Two jobs meet at one spot under the battery bay of a small unmanned helicopter: something must hold the two belly skins together at the centre, and something must lift the battery's leading end as it is pushed in from the front.

Heights are above ground, x is aft of the mast.
- An aluminium crossmember lies above, from x = -164 to -120, underside at 256 mm and top at 267 mm. It is a frame: a 5 mm web on the centre line and 6 mm rims front and rear, open between.
- The belly's inner face is at about 248 mm and rises slightly to each side. Each skin half takes one 2.9 x 9.5 tapping screw from below, at x = -142, 8 mm from the centre.
- The battery weighs 6.5 kg, slides on the crossmember's top, and has a 5 mm chamfer on its leading end.

Crews insert it by hand, several times a day. Quantity: 120 a year.

A bar 14 mm long and 54 mm wide fills the 8 mm between belly and crossmember. It takes both tapping screws in 2.3 mm pilot holes. Its underside follows the belly, with 0.1 mm to spare, so the screws don't pull the skin out of shape.

From each end of the bar a 4 mm wide ramp runs forward. It climbs from 251.5 to 266.8 mm over 32 mm, about 26 degrees, and ends 0.3 mm ahead of the crossmember. The last 0.2 mm step is less than the battery's chamfer, so nothing catches.

Behind the ramps the arms pass under the crossmember's front rim. That matters for the bond, since the bar itself touches only the centre web; the rest of it lies under open windows.

PA12 printed from powder suits the curved underside and the thin ramps in one piece, and it lets the battery slide without scratching its case.

The part in build123d (millimetres):

```python
"""Keel pad. Under the crossmember; the belly's halves are screwed to it, and its two ramps lead the battery up"""

import functools
import math
from build123d import *

SKIN = 2.0
SEAM = 0.3
FAIRING_X = 215
ROOF_FALL, ROOF_BLEND, SHOULDER_BLEND = 0.11, 10, 6
HULL_ROWS = [
    (-484, 460, 29, 37, 40, 27, 414, 4, 402, 3, 8, 0),
    (-400, 470, 35, 45, 48, 35, 412, 5, 394, 3, 8, 0),
    (-330, 476, 39, 51, 54, 42, 410, 5, 392, 3, 8, 0),
    (-270, 482, 42, 56, 60, 48, 409, 6, 391, 3, 8, 0),
    (-243, 484, 43, 58, 66, 58, 407, 7, 384, 3, 8, 0),
    (-230, 485, 44, 59, 75, 72, 405, 9, 371, 3, 8, 0),
    (-219, 486, 44, 60, 83, 83, 403, 11, 358, 3, 8, 0),
    (-204, 487, 45, 61, 88, 88, 403, 12, 346, 3, 8, 0),
    (-100, 496, 50, 66, 88, 88, 404, 12, 290, 4, 12, 0),
    (0, 501, 53, 69, 88, 88, 405, 12, 246, 5, 16, 0),
    (128, 501, 49, 67, 88, 88, 406, 12, 246, 5, 16, 0),
    (166, 500, 45, 64, 88, 88, 408, 12, 252, 5, 16, 0),
    (215, 498, 39, 57, 80, 74, 414, 12, 270, 5, 19, 0),
    (280, 494, 33, 48, 64, 54, 427, 11, 305, 5, 20, 0),
    (353, 488, 30, 42, 47, 37, 444, 9, 346, 4, 20, 0),
    (406, 485, 29, 40, 41, 32, 440, 16, 367, 3, 19, 0),
    (460, 482, 27, 38, 40, 30, 436, 19, 375, 3, 18, 0),
    (600, 474, 24, 34, 36, 28, 431, 17, 376, 3, 16, 0),
    (900, 456, 19, 27, 29, 22, 419, 14, 377, 3, 13, 0),
    (1140, 441, 15, 21, 23, 18, 409, 12, 378, 2, 11, 0)]
BELLY_ROWS = [(x, *HULL_ROWS[9][1:]) for x in (-215, -110)] + HULL_ROWS[9:]
BATTERY_ROWS = [
    (-231, 501, 53, 60, 70, 70, 405, 12, 268, 5, 14, -0.075),
    (-228, 501, 53, 62, 77, 77, 405, 12, 257, 5, 15, -0.075),
    (-221, 501, 53, 66, 85, 85, 405, 12, 249, 5, 16, -0.06),
    (-207, 501, 53, 69, 88, 88, 405, 12, 246, 5, 16, -0.02),
    (-190, 501, 53, 69, 88, 88, 405, 12, 246, 5, 16, 0)]
SPANS = {"cowl": (HULL_ROWS, -484, -270, -204, 0, 280), "belly": (BELLY_ROWS, -215, 0, 280), "fairing": (HULL_ROWS, 166, 460), "boom": (HULL_ROWS, 380, 600, 1140), "battery": (BATTERY_ROWS, -231, -190)}
STATIONS = 14  # steps from section to section in each stretch
BAY_Z = (256, 267)
LEG_X = -142
LEG_W = 44
BELLY_SCREWS = [(LEG_X, 8), (FAIRING_X - 11, 14)]
Y = Vector(0, 1, 0)
Z = Vector(0, 0, 1)
SIDES = (1, -1)  # right, left
ON_BASE = (Align.CENTER, Align.CENTER, Align.MIN)


def facing(point, way):
    """A place whose z points along way."""
    return Location(Plane(Vector(point), z_dir=Vector(way)))


def outline(points):
    """A face through corners (x, y), or (x, y, radius) where they are round."""
    corners, ends = [Vector(*p[:2]) for p in points], []
    for k, here in enumerate(corners):
        radius = points[k][2] if len(points[k]) > 2 else 0
        back, on = (corners[k - 1] - here).normalized(), (corners[(k + 1) % len(corners)] - here).normalized()
        half = math.radians(back.get_angle(on)) / 2
        reach = radius / math.tan(half)
        ends.append([here + back * reach, here + (back + on).normalized() * (radius / math.sin(half) - radius), here + on * reach] if radius else [here])
    edges = []
    for a, b in zip(ends, ends[1:] + ends[:1]):
        if len(a) > 1:
            edges.append(Edge.make_three_point_arc(*a))
        edges.append(Edge.make_line(a[-1], b[0]))
    face = Face(Wire(edges))
    return face if face.normal_at().Z > 0 else -face


def meeting(one, first, two, second):
    """How far a corner moves when its sides move along their normals."""
    cross = one.cross(two).Z
    if abs(cross) < 0.25:
        return (one * first + two * second) / (1 + one.dot(two))
    return Vector(first * two.Y - second * one.Y, second * one.X - first * two.X) / cross


def block(x0, x1, y0, y1, z0, z1):
    return Solid.make_box(abs(x1 - x0), abs(y1 - y0), abs(z1 - z0), Plane((min(x0, x1), min(y0, y1), min(z0, z1))))


def across(points, y0, y1):
    """A side outline (x, z), drawn out from y0 to y1."""
    return Solid.extrude(Pos(0, y0, 0) * (Plane.XZ * outline(points)), Y * (y1 - y0))


def boss(at, way, d, length, mode=Mode.ADD):
    with Locations(facing(at, way)):
        Cylinder(d / 2, length, align=ON_BASE, mode=mode)


def drill(at, way, d, depth):
    boss(at, way, d, depth, Mode.SUBTRACT)


def row_at(rows, x):
    """The row at x, on curves that pass through the given rows and never overshoot them."""
    rates = [[(v - u) / (b[0] - a[0]) for u, v in zip(a, b)] for a, b in zip(rows, rows[1:])]
    slopes = [rates[0], *([2 * p * q / (p + q) if p * q > 0 else 0 for p, q in zip(a, b)] for a, b in zip(rates, rates[1:])), rates[-1]]
    k = min(max(sum(r[0] <= x for r in rows) - 1, 0), len(rows) - 2)
    h = rows[k + 1][0] - rows[k][0]
    t = (x - rows[k][0]) / h
    return [(1 + 2 * t) * (1 - t) ** 2 * a + t * (1 - t) ** 2 * h * p + t * t * (3 - 2 * t) * b + t * t * (t - 1) * h * q for a, b, p, q in zip(rows[k], rows[k + 1], slopes[k], slopes[k + 1])]


def corners_of(row):
    top, roof, upper, wide, floor, shoulder, rise, bottom, keel = row[1:10]
    return [Vector(0, top), Vector(roof, top - ROOF_FALL * roof), Vector(upper, shoulder + rise), Vector(wide, shoulder), Vector(floor, bottom + keel), Vector(0, bottom)]


def section(before, row, after, wall):
    """The skin's outline across x, or the one that lies a wall inside it."""
    half, back, ahead = corners_of(row), corners_of(before), corners_of(after)
    ways = [(b - a).normalized() for a, b in zip(half, half[1:])]
    inward = [Vector(w.Y, -w.X) for w in ways]
    depth = [wall * math.hypot(1, (ahead[i] + ahead[i + 1] - back[i] - back[i + 1]).dot(n) / 2 / (after[0] - before[0])) for i, n in enumerate(inward)]
    legs = [[half[0] + Vector(0, depth[0] / inward[0].Y)]]
    for i, blend in enumerate((ROOF_BLEND, SHOULDER_BLEND, SHOULDER_BLEND, row[10]), 1):
        a, b = (min(blend, 0.42 * (half[j] - half[i]).length) for j in (i - 1, i + 1))
        shifts, middle = [inward[i - 1] * depth[i - 1], meeting(inward[i - 1], depth[i - 1], inward[i], depth[i]), inward[i] * depth[i]], (inward[i - 1] + inward[i]).normalized()
        lack = wall * math.hypot(1, (ahead[i] - back[i]).dot(middle) / (after[0] - before[0])) - (shifts[0] + shifts[1] * 2 + shifts[2]).dot(middle) / 4  # keeps the wall in a steep corner
        legs.append([half[i] - ways[i - 1] * a + shifts[0], half[i] + shifts[1] + middle * 2 * max(lack, 0) * (wall > 0), half[i] + ways[i] * b + shifts[2]])
    legs.append([half[5] + Vector(0, depth[4] / inward[4].Y)])
    edges = []
    for side in SIDES:
        placed = [[Vector(row[0] + row[11] * (p.Y - row[6]), side * p.X, p.Y) for p in leg[::side]] for leg in legs[::side]]
        for a, b in zip(placed, placed[1:]):
            edges += [Edge.make_line(a[-1], b[0])] + ([Edge.make_bezier(*b)] if len(b) > 1 else [])
    return Wire(edges)


@functools.cache
def skin(name, wall=0.0):
    """The solid body under one stretch of the skin, or the room a wall inside it."""
    rows, *marks = SPANS[name]
    marks[0] += wall if name == "battery" else 0
    faces = []
    for start, end in zip(marks, marks[1:]):
        places = [start + (end - start) * k / STATIONS for k in range(STATIONS + 1)]
        stretch = Solid.make_loft([section(*(row_at(rows, x + step) for step in (-1, 0, 1)), wall) for x in places])
        faces += [f for f in stretch.faces() if f.geom_type != GeomType.PLANE or all(abs(f.center().X - x) > 1e-3 for x in marks[1:-1])]
    return Solid(Shell(faces)).fix()


@functools.cache
def under_belly(x, y):
    """The point of the belly's floor at x and y, and its outward normal."""
    point, normal = min(skin("belly").find_intersection_points(Axis((x, y, 0), Z)), key=lambda hit: hit[0].Z)
    return point, normal * math.copysign(1, -normal.Z)


def flipped(v, side):
    v = Vector(v)
    return Vector(v.X, side * v.Y, v.Z)


step = LEG_X - LEG_W / 2 - SEAM
ramp = [(step - 32, 240), (step - 32, 251.5), (step, BAY_Z[1] - 0.2), (step, BAY_Z[0]), (LEG_X, BAY_Z[0]), (LEG_X, 240)]
with BuildPart() as part:
    add(block(LEG_X - 7, LEG_X + 7, -27, 27, 240, BAY_Z[0]))
    add([across(ramp, side * 23, side * 27) for side in SIDES])
    add(skin("belly", SKIN + 0.1), mode=Mode.INTERSECT)
    for side in SIDES:
        point, normal = (flipped(v, side) for v in under_belly(*BELLY_SCREWS[0]))
        drill(point, -normal, 2.3, 12)

result = part.part
```
